Both wheels of a 110 g toy turn together on one shaft, which also carries the body. Positions are measured from mid-length.

- Bearings: 2.2 mm holes in plates from 37 to 39.5 mm on each side; 0.45 N of weight on each. At stall, a gear centred at 22.25 mm on one side adds a sideways push of 1.4 N.
- Hubs: bores from 40.5 to 45.5 mm, closed at the outer end by a wheel 2.5 mm thick.
- A gear, two collars and the hubs grip by soft ribs on a 1.9 mm circle, with 2.05 mm between the ribs and 2.5 mm mouths. They are made for a plain round shaft.
- A child pushes them on by hand, with up to 70 N along the shaft.
- Torque: 0.016 N m.
- Months in a bag, then handled indoors; no rust and no sharp ends.
- 100,000 a year.

The bores and bearing holes call for a plain 2.0 mm shaft, so what remains is to make it stiff, cheap and easy to push on. Drawn C10C wire can be cut and pointed in a cold header, much faster than turning at this volume. Nickel plating keeps off rust.

The push is the hardest load. A 2 mm steel shaft 90 mm long buckles at about π² × 200,000 × 0.785 / 90² = 190 N, well above 70. In use, the wheel's middle is 8.5 mm outside the bearing's, so the weight bends it to 0.45 × 8.5 / 0.785 = 5 MPa. The gear at stall adds 1.4 × 16 × 60.5 / 76.5 / 0.785 = 23 MPa, still little for steel.

At 90 mm long, it fills 4.5 mm of each hub and stops 0.5 mm short of each wheel. Both ends have a 0.3 mm chamfer. That leaves a 1.4 mm end face, which enters the ribs' 1.9 mm circle without shaving them. The ribs do the gripping, so the shaft has no knurl, flat or groove.

The model, in OpenSCAD:

```openscad
// Axle.

$fn = 96;

axle_d = 2;
axle_l = 90;
axle_chamfer = 0.3;

module axle() {
    r = axle_d / 2;
    rotate_extrude()
        polygon([
            [0, -axle_l / 2],
            [r - axle_chamfer, -axle_l / 2],
            [r, -axle_l / 2 + axle_chamfer],
            [r, axle_l / 2 - axle_chamfer],
            [r - axle_chamfer, axle_l / 2],
            [0, axle_l / 2]
        ]);
}

axle();
```
